Plate joining two lift towers to a robot's chassis; 60 a year. Datum: vehicle centre, underside z 0; points (x, y), mirrored in x.

- Chassis ledges below, to x 215: M6 (90, ±89), (195, ±89).
- Uprights on top, 40 x 80 at (270, 61): M8 from below (270, 41), (270, 81); 6 mm dowels (255, 26), (285, 26); 22 mm cable way in the middle.
- Ball screws (277, −56): housings below, 34 mm pilot, M5 at ±15.
- Motor hung on M6 posts (58, −3.3), (58, 72.7), sliding −12 to +4 in y. Its pulley is reached through x ±36, y −24 to 78; lid M4 (42, −15), (42, 69).
- M8x1 sensors (264, −14), (277, −79); M4 buffer (291, −16); M4 tower feet (237, ±44), (237, ±72); M5 clips (135, 45.5), (220, 45.5); 9 mm lead hole (260, −90).

A platform descends to z 22, and its rims, at y ±88 to ±100, to z 17. Each tower: 450 N, 75 N m.

This plate sets rail and ball screw in line on each side, so their seats belong in one machined piece. I take 15 mm 6061-T6 plate, cut outline and window by laser, and finish seats, dowel holes and slots on the mill.

The towers stand outside the ledges: 450 N at x 270 is 55 mm beyond their end, only 25 N m. Even with the tower's own 75 N m added in full, 100 N m bends the 214 x 15 section to about 12 MPa, and 6061-T6 yields at 240. The thickness serves the seats more than strength. Pockets 7 mm deep sink the motor posts' screws and washers below the top, because they are 6.3 mm high and the platform stops 7 mm above the plate; 8 mm still remains under them. The chassis screws sit in 11 mm counterbores, also 7 deep, as the platform's rims come within 2 mm.

The posts' screws run in 8.4 mm slots with 16 mm of travel. The dowel holes are 6.05, so the uprights' pins slip in. The housings' 34 mm pilots are 3 deep from below. Tongues 204 wide reach x ±306 to carry the towers; the middle is 214 wide.

The part in CadQuery (millimetres):

```python
"""Top plate."""

import math
import cadquery as cq

FLANK = (248, -286)
TOWER_X = FLANK[0]
BAY_Y = 107
TOP_PLATE_T, TOP_PLATE_X, TONGUE_X, TONGUE_Y = 15, 247, 306, 102
TOP_SCREWS = [(s * x, w * 89) for x in (90, 195) for s in (-1, 1) for w in (-1, 1)]
CLIP_SCREW = 15.5
TOP_CLIP_X = (135, 220)
UPRIGHT_AT = (270, 61)
UPRIGHT_W = 40
UPRIGHT_D = 80
RAIL_GROOVE = 1
RAIL_Y = UPRIGHT_AT[1] - UPRIGHT_D / 2 + RAIL_GROOVE
DOWELS = [(-15, -35), (15, -35)]
DOWEL_SLIP = 6.05  # the dowels are pressed into the uprights and slip into this plate
RISER_D = 22  # the towers' cables climb inside the uprights
CORES = [UPRIGHT_AT[1] - UPRIGHT_W / 2, UPRIGHT_AT[1] + UPRIGHT_W / 2]
RAIL_H = 28
SCREW_AT = (277, -56)
BEARING_LIP = 23
HOUSING_PILOT = 34
HOUSING_PILOT_H = 3
HOUSING_SCREW = 15
HOUSING_HOLES = [(u * HOUSING_SCREW, v * HOUSING_SCREW) for u in (-1, 1) for v in (-1, 1)]
LIFT_ARM_T = 12
LIFT_ARM_Y = RAIL_Y - RAIL_H - LIFT_ARM_T / 2
BUFFER_AT, LIMIT_AT = (291, -16), (264, LIFT_ARM_Y - 2)
BELT_ANGLE = 22.5
LIFT_MOTOR_Y = SCREW_AT[1] + SCREW_AT[0] * math.tan(math.radians(BELT_ANGLE))
MOTOR_POSTS = [(x, y) for x in (-58, 58) for y in (-62, 14)]
TAKE_UP, POST_SLOT_W, POST_POCKET_W, POST_POCKET_DEEP = (-12, 4), 8.4, 21, 7  # the posts' travel along y
BELT_SENSOR_R = 23
BELT_LEAD_AT = (260, -90)
SERVICE_X = 36
SERVICE_Y = (-24, 78)
SERVICE_SCREWS = [(s * (SERVICE_X + 6), y) for s in (-1, 1) for y in (SERVICE_Y[0] + 9, SERVICE_Y[1] - 9)]
THROUGH = {3: 3.4, 4: 4.5, 5: 5.5, 6: 6.6, 8: 9}  # ISO 273 medium
SIDES = (-1, 1)


def lead_in(body, d, size=0.5):
    """A chamfer at the mouth of a bore."""
    mouths = body.faces("<Z").edges("%CIRCLE").filter(lambda e: abs(e.radius() - d / 2) < 0.01)
    return mouths.chamfer(size)


def spread(at, points):
    return [(at[0] + u, at[1] + v) for u, v in points]


def both(points):
    return [(s * x, y) for s in SIDES for x, y in points]


MOTOR_POST_AT = spread((0, LIFT_MOTOR_Y), MOTOR_POSTS)
CORE_AT = [(UPRIGHT_AT[0], y) for y in CORES]
DOWEL_AT = spread(UPRIGHT_AT, DOWELS)
TOP_SINK = 7
BELT_SENSORS = both([(SCREW_AT[0], SCREW_AT[1] - BELT_SENSOR_R)])
TOP_CLIP_SCREWS = both([(x, UPRIGHT_AT[1] - CLIP_SCREW) for x in TOP_CLIP_X])
CHANNEL_TAB_Y = (36, 80)
CHANNEL_FEET = [(TOWER_X - 11, s * y) for s in SIDES for y in (CHANNEL_TAB_Y[0] + 8, CHANNEL_TAB_Y[1] - 8)]


def make_top_plate():
    post_ways = spread((0, sum(TAKE_UP) / 2), MOTOR_POST_AT)
    travel = TAKE_UP[1] - TAKE_UP[0]

    tongue = (
        cq.Workplane("XY")
        .rect(2 * TONGUE_X, 2 * TONGUE_Y)
        .extrude(TOP_PLATE_T)
        .edges("|Z")
        .fillet(4)
    )
    service = (
        cq.Workplane("XY")
        .center(0, sum(SERVICE_Y) / 2)
        .rect(2 * SERVICE_X, SERVICE_Y[1] - SERVICE_Y[0])
        .extrude(TOP_PLATE_T)
        .edges("|Z")
        .fillet(10)
    )
    pilots = (
        cq.Workplane("XY")
        .pushPoints(both([SCREW_AT]))
        .circle(HOUSING_PILOT / 2)
        .extrude(HOUSING_PILOT_H)
    )

    plate = (
        cq.Workplane("XY")
        .rect(2 * TOP_PLATE_X, 2 * BAY_Y)
        .extrude(TOP_PLATE_T)
        .union(tongue)
        .cut(service)
        .faces(">Z")
        .workplane(origin=(0, 0, 0))
        .pushPoints(both([SCREW_AT]))
        .hole(BEARING_LIP)
        .pushPoints(both(spread(SCREW_AT, HOUSING_HOLES)) + TOP_CLIP_SCREWS)
        .hole(5)
        .pushPoints(both([BUFFER_AT] + CHANNEL_FEET) + SERVICE_SCREWS)
        .hole(4)
        .pushPoints(both([LIMIT_AT]) + BELT_SENSORS)
        .hole(8)
        .pushPoints(TOP_SCREWS)
        .cboreHole(THROUGH[6], 11, TOP_SINK)
        .pushPoints(both(CORE_AT + [BELT_LEAD_AT]))
        .hole(THROUGH[8])
        .pushPoints(both(DOWEL_AT))
        .hole(DOWEL_SLIP)
        .pushPoints(both([UPRIGHT_AT]))
        .hole(RISER_D)
        .pushPoints(post_ways)
        .slot2D(travel + POST_SLOT_W, POST_SLOT_W, 90)
        .cutThruAll()
        .pushPoints(post_ways)
        .slot2D(travel + POST_POCKET_W, POST_POCKET_W, 90)
        .cutBlind(-POST_POCKET_DEEP)
        .cut(pilots)
    )
    plate = lead_in(plate, HOUSING_PILOT)
    return lead_in(plate, RISER_D)


result = make_top_plate()
```
